- Fixed foot of a robot arm. It carries the first turning joint and houses the controller.
- Datum: underside of the foot, z = 0, on the joint's vertical axis.
- Below: a flat plate with four M8 screws on a 136 mm circle and two 6 mm dowels at x = ±68.
- Above: a torque sensor, 92 mm across, rests at z = 86 on its rim, with twelve M4 screws and one 3 mm dowel on an 81 mm circle. Inside 70 mm it must stay free.
- The turning column begins at z = 100 and is 112 mm across. Its lip seal runs on this part's top at about 107 mm diameter.
- The controller enters from below: a 96 mm board on a plate 122 mm across and 3 mm thick, held by four M3 screws on a 112 mm circle.
- Two panel sockets at the side, M20 × 1.5 and M16 × 1.5, at z = 21; one M4 earth screw.
- Load: 137 N m tilting, 333 N m in a hard stop.
- Indoors; 300 a year.

The part is a hollow drum with an inner ledge and a wide foot, so it is sand cast round one core and milled from below, above and the side. Walls are 4 mm. Even at 112 mm across, the hard stop's 333 N m gives 333,000 / 35,400 = 9.4 MPa, so casting sets the wall, not strength.

The sensor's ledge is 8.5 mm thick, which lets the M4 threads run right through. Its 70 mm bore leaves the sensor's spokes free. The top ends at z = 99.4, 0.6 mm short of the column.

The floor ring is 11 mm thick with a 104 mm opening, 4 mm clear of the board all round. A recess 5.5 mm deep takes the controller's plate above the foot's plane. Four bosses, 20 mm across and 24 mm high, hold M8 threads 16 mm deep. The foot's side wall is 6 mm, so that 5 mm of thread remains under the sockets' spot faces.

Without holes nothing could be fastened to the part, so it has 26 (angles run from x, counterclockwise seen from above):
- From below: four M8, 16 mm deep, on the 136 mm circle from 45°; two dowel holes 6.1 mm across and 6 mm deep at x = ±68, y = 0; four M3 through the floor ring on the 112 mm circle from 15°.
- From above, on the 81 mm circle: twelve M4 through the ledge from 15.5°; one dowel hole 3.05 mm across and 4.5 mm deep at 0.5°.
- From the side, at z = 21: M20 × 1.5 at -92° and M16 × 1.5 at -72°, through the wall, with spot faces 26 and 21 mm across and 1 mm deep.
- From the side, at z = 6: M4 for the earth screw, 10 mm deep, at -117°, with a spot face 9 mm across and 0.5 mm deep.

CAD program (OpenSCAD, mm):

```openscad
// Base.

$fn = 192;

WALL = 4;  // castings
SEAM_GAP = 0.6;
RUN_OUT = 4;  // a limb's body runs past its seam, and is faced to length
FOOT_D = 152;
FOOT_H = 34;
BASE_D = 112;
BASE_H = 100;
TOP = BASE_H + RUN_OUT;
RIM_WALL = 8.5;  // the ledge under a torque sensor's rim

SEAT_LEAD_IN = 0.6;
SEAT_DEPTH = 3;
SENSOR_D = 92;
RIM_BORE = 70;
RIM_PCD = 81;
RIM_COUNT = 12;
SENSOR_Z = 86;

FOOT_PCD = 136;
FOOT_BOSS_D = 20;
FOOT_BOSS_H = 24;
FOOT_LEDGE = 11;
FOOT_OPENING = 104;
BOTTOM_D = 122;
BOTTOM_RECESS = 5.5;
BOTTOM_PCD = 112;
FOOT_SOCKET_Z = 21;
FOOT_SOCKET_ANGLES = [-92, -72];
EARTH_Z = 6;
EARTH_ANGLE = -117;
SENSOR_TURN = 0.5;  // degrees from x to the sensor's dowel

CAST_STOCK = 2;
CAST_FILLET = 3;
LEAD = 0.5;  // cutters start this far outside the mouth of a hole
THROUGH = 0.3;  // and run this far past the end of a through hole
ARC_STEPS = 16;

function xy(p) = [p[0], p[1]];
function unit(v) = v / norm(v);

function arc(centre, from, sweep, r) =
    [for (i = [0:ARC_STEPS])
        let (a = from + sweep * i / ARC_STEPS)
        centre + r * [cos(a), sin(a)]];

function corner(before, p, after, r) =
    let (u = unit(before - p),
         v = unit(after - p),
         half = acos(u * v) / 2,
         centre = p + unit(u + v) * r / sin(half),
         start = p + u * r / tan(half) - centre,
         way = cross(-u, v) > 0 ? 1 : -1)
    arc(centre, atan2(start[1], start[0]), way * (180 - 2 * half), r);

// A closed outline through [u, v] or [u, v, corner radius].
module outline(points) {
    n = len(points);
    polygon([for (i = [0:n - 1])
        each len(points[i]) == 3
            ? corner(xy(points[(i + n - 1) % n]), xy(points[i]),
                     xy(points[(i + 1) % n]), points[i][2])
            : [points[i]]]);
}

function foot(wall) = FOOT_D / 2 - 1.5 * wall;
function neck(wall) = BASE_D / 2 - wall;
function shoulder(wall) = [
    [foot(wall), FOOT_H - wall, 3],
    [neck(wall) + 4, FOOT_H + 7 - wall, 16]
];

// Radius of the room's tapered wall at height z.
function room_r(z) = neck(WALL) + 4 * (TOP - z) / (TOP - (FOOT_H + 7 - WALL));

module base_skin() {
    rotate_extrude()
        intersection() {
            outline(concat(
                [[0, -RUN_OUT], [foot(0), -RUN_OUT]],
                shoulder(0),
                [[neck(0), TOP], [0, TOP]]));
            square([FOOT_D, BASE_H - SEAM_GAP]);
        }
}

module base_room() {
    ledge_r = RIM_BORE / 2 - CAST_STOCK;
    ledge_bottom = SENSOR_Z - RIM_WALL;
    ledge_top = SENSOR_Z + SEAT_DEPTH;
    difference() {
        rotate_extrude()
            outline(concat(
                [[0, -RUN_OUT], [FOOT_OPENING / 2, -RUN_OUT],
                 [FOOT_OPENING / 2, FOOT_LEDGE], [foot(WALL), FOOT_LEDGE]],
                shoulder(WALL),
                [[room_r(ledge_bottom), ledge_bottom, CAST_FILLET],
                 [ledge_r, ledge_bottom], [ledge_r, ledge_top],
                 [room_r(ledge_top), ledge_top],
                 [neck(WALL), TOP], [0, TOP]]));
        circle_holes(FOOT_PCD, 4, 45, 0)
            cylinder(d = FOOT_BOSS_D, h = FOOT_BOSS_H);
    }
}

// Holes on a circle about the axis.
module circle_holes(pcd, count, start, z) {
    for (k = [0:count - 1])
        rotate([0, 0, start + 360 * k / count])
            translate([pcd / 2, 0, z])
                children();
}

// A hole that runs from the foot's side toward the axis.
module side_hole(degrees, z) {
    rotate([0, 0, degrees])
        translate([FOOT_D / 2, 0, z])
            rotate([0, -90, 0])
                children();
}

module bore(d, depth) {
    translate([0, 0, -LEAD])
        cylinder(d = d, h = depth + LEAD);
}

module blind_tap(d, pitch, depth) {
    r = d / 2;
    core = r - pitch / 2;
    drill_depth = depth + 2 * pitch;
    rotate_extrude()
        polygon([[0, -LEAD], [r, -LEAD], [r, depth], [core, depth],
                 [core, drill_depth], [0, drill_depth + core * tan(20)]]);
}

module sensor_seat() {
    translate([0, 0, SENSOR_Z])
        cylinder(d = SENSOR_D, h = SEAT_DEPTH + 0.5);
    translate([0, 0, SENSOR_Z - RIM_WALL - 0.5])
        cylinder(d = RIM_BORE, h = RIM_WALL + 1.5);
    // the chamfer at the mouth of the seat
    translate([0, 0, SENSOR_Z + SEAT_DEPTH - SEAT_LEAD_IN - 0.2])
        cylinder(r1 = SENSOR_D / 2 - 0.2, r2 = SENSOR_D / 2 + SEAT_LEAD_IN + 0.2,
                 h = SEAT_LEAD_IN + 0.4);
}

module holes() {
    // from below: the robot plate's screws and dowels, and the controller's screws
    circle_holes(FOOT_PCD, 4, 45, 0) blind_tap(8, 1.25, 16);
    circle_holes(FOOT_PCD, 2, 0, 0) bore(6.1, 6);
    circle_holes(BOTTOM_PCD, 4, 15, BOTTOM_RECESS)
        bore(3, FOOT_LEDGE - BOTTOM_RECESS + THROUGH);

    // from above: the torque sensor's screws and dowel
    circle_holes(RIM_PCD, RIM_COUNT, SENSOR_TURN + 180 / RIM_COUNT, SENSOR_Z)
        rotate([180, 0, 0]) bore(4, RIM_WALL + THROUGH);
    circle_holes(RIM_PCD, 1, SENSOR_TURN, SENSOR_Z)
        rotate([180, 0, 0]) bore(3.05, 4.5);

    // from the side: the two sockets and the earth screw
    for (i = [0, 1]) {
        m = [20, 16][i];
        side_hole(FOOT_SOCKET_ANGLES[i], FOOT_SOCKET_Z) {
            bore(m, m / 2 - 1 + THROUGH);
            bore(round(1.3 * m), 1);
        }
    }
    side_hole(EARTH_ANGLE, EARTH_Z) {
        blind_tap(4, 0.7, 10);
        bore(9, 0.5);
    }
}

difference() {
    base_skin();
    base_room();
    translate([0, 0, -1])
        cylinder(d = BOTTOM_D + 0.6, h = BOTTOM_RECESS + 1);
    sensor_seat();
    holes();
}
```
